- Ends a carriage's travel on a miniature rail, and holds the switch that tells the controller where home is.
- Datum: the end of the rail, on its centre line and seat; x points away from the rail.
- Rail: 12 wide, 8 high. The carriage is 27 wide, its underside 3 above the seat; it must stop with its end at x = 0.
- The seat goes on beyond the rail, with one M3 thread at x = 4.5.
- Switch: 19.8 x 10.2 x 6.4 mm, two holes 9.5 apart. Its lever is fully pressed when the carriage's end is 7.8 from the line of those holes. It stands to one side of the rail.
- Load: 120 N from the strongest of the three drives, if it runs into the stop.
- Indoors. 180 a year: three axes, one part.

With only one thread to hold it, the stop's danger is turning, not breaking. I print it in PA12, because ears, block and switch seat at three heights would be fiddly to mill.

The block is 9 mm long and 7.5 mm high, so the carriage meets it between 3 and 7.5 mm. At 120 N this tips the block with 120 x 5.25 / 4.5 = 140 N on the M3 screw, which is little. Two ears reach 5 mm back beside the rail with 0.2 mm of play and keep the block from turning. They are 2 mm high and so pass 1 mm under the carriage.

A wing 4.5 mm thick carries the switch beside the block. Its two 1.7 mm pilot holes lie on x = 7.8, so the lever is fully pressed just as the carriage touches. The switch's place is thus printed in, and needs no setting.

The part in FreeCAD (millimetres):

```python
"""Home stop. A rail stop with a wing for the home switch."""

import FreeCAD as App
import Part
from FreeCAD import Vector

SIDES = (-1, 1)

CLEAR = {2: 2.4, 3: 3.4, 4: 4.5, 5: 5.5, 8: 8.4}  # clearance holes
PILOT = {2.2: 1.7, 2.9: 2.3, 3.5: 2.8}  # for thread-forming screws in nylon
SWITCH_HOLES, SWITCH_PRESSED = 9.5, 7.8  # subminiature microswitch; it trips 1 before the stop
RAIL_W = 12
STOP_L, STOP_W, STOP_H, STOP_WING, STOP_SWITCH = 9, 18, 7.5, 4.5, 17
STOP_EAR_L, STOP_EAR_H, STOP_EAR_PLAY = 5, 2, 0.2  # a fork round the rail's end keeps a stop from turning

STOP_SCREW = (STOP_L / 2, 0)
HOME_SCREWS = [(SWITCH_PRESSED, STOP_SWITCH + s * SWITCH_HOLES / 2) for s in SIDES]


def block(x0, x1, y0, y1, z0, z1, r=0.0):
    """A box, with upright edges of radius r."""
    box = Part.makeBox(abs(x1 - x0), abs(y1 - y0), abs(z1 - z0), Vector(min(x0, x1), min(y0, y1), min(z0, z1)))
    if not r:
        return box
    upright = [e for e in box.Edges if e.BoundBox.XLength < 0.01 and e.BoundBox.YLength < 0.01]
    return box.makeFillet(r, upright)


def pierce(shape, points, d):
    """The shape with upright through holes at these x and y."""
    return shape.cut([Part.makeCylinder(d / 2, STOP_H + 2, Vector(x, y, -1)) for x, y in points])


def stop_fork():
    """The two ears that lie beside the rail, under its carriage."""
    return [block(-STOP_EAR_L, 2, s * (RAIL_W / 2 + STOP_EAR_PLAY), s * STOP_W / 2, 0, STOP_EAR_H) for s in SIDES]


stop = block(0, STOP_L, -STOP_W / 2, STOP_SWITCH - 10.2, 0, STOP_H, r=1)
wing = block(1, SWITCH_PRESSED + 4, 3, STOP_SWITCH + 10, 0, STOP_WING, r=1)
stop = stop.fuse([wing] + stop_fork()).removeSplitter()
stop = pierce(stop, [STOP_SCREW], CLEAR[3])
stop = pierce(stop, HOME_SCREWS, PILOT[2.2])

result = stop
Part.show(result)
```
